The lower ring of a castor's main swivel bearing: it turns with the fork, and the cart's weight passes through it. Datum: centre of the ball circle, z up.

1. 24 balls of 10 mm run on an 82 mm circle and must carry thrust and side load together.
2. The upper ring's flange is 102 mm across, with its underside at z = 5.1. Its inner part ends at z = -4, and a 28 mm neck passes down the axis.
3. The fork's plate lies below, with its top at z = -12 and a 54 mm hole on the axis. The cup must centre itself there.
4. A felt ring, 93 by 101 mm and 1.3 mm thick, closes the gap to the upper flange and holds grease in.
5. The load is 400 kg at rest and double at sills, at a floor contact 65 mm off the axis.
6. 600 a year.

Shared evenly, 7.8 kN is 327 N a ball, and the off-axis wheel puts more on one side. Such point loads dent soft steel, so the cup is turned from 16MnCr5 and case-hardened, and its race is ground.

The race is a corner groove of 5.3 mm radius, 0.53 times the ball. The ball touches it at 45 degrees, which takes thrust and side load in one row. Under the balls 6.9 mm of steel rests flat on the fork's plate, and outside them stands a wall 4.9 mm thick.

That wall ends at z = 4. The gap to the upper flange is then 1.1 mm and squeezes the felt lightly.

A spigot 53.8 mm across and 2.5 mm long drops into the plate's hole and centres the cup. The bore is 36 mm, which clears the neck by 4 mm all round.

CAD program (CadQuery, mm):

```python
"""Upper cup."""

from math import cos, pi
import cadquery as cq

HEAD_D = 102
CROWN_TOP = 205
UPPER_BALL = 10
UPPER_R = 41
UPPER_Z = 217
GROOVE = 0.53
CROWN_HOLE = 54
CUP_SPIGOT = 2.5


def race(ball_d):
    """Radius of a race, and how far its floor and its wall lie from the middle of a ball, which touches it at 45 degrees."""
    radius = GROOVE * ball_d
    return radius, radius - (radius - ball_d / 2) * cos(pi / 4)


pitch_r = UPPER_R
seat = UPPER_Z - CROWN_TOP
outside = HEAD_D

ball, spigot, (radius, reach) = UPPER_BALL / 2, CROWN_HOLE / 2 - 0.1, race(UPPER_BALL)
wall = pitch_r + reach
bulge = radius * (1 - cos(pi / 4))

result = (
    cq.Workplane("XZ")
    .moveTo(18, -seat - CUP_SPIGOT)
    .lineTo(spigot - 0.5, -seat - CUP_SPIGOT)
    .lineTo(spigot, -seat - CUP_SPIGOT + 0.5)
    .lineTo(spigot, -seat)
    .lineTo(outside / 2 - 1, -seat)
    .lineTo(outside / 2, -seat + 1)
    .lineTo(outside / 2, ball - 1 - 0.5)
    .lineTo(outside / 2 - 0.5, ball - 1)
    .lineTo(wall, ball - 1)
    .lineTo(wall, -reach + radius)
    .threePointArc((wall - bulge, -reach + bulge), (wall - radius, -reach))
    .lineTo(18, -reach)
    .close()
    .revolve(360, (0, 0, 0), (0, 1, 0))
)
```
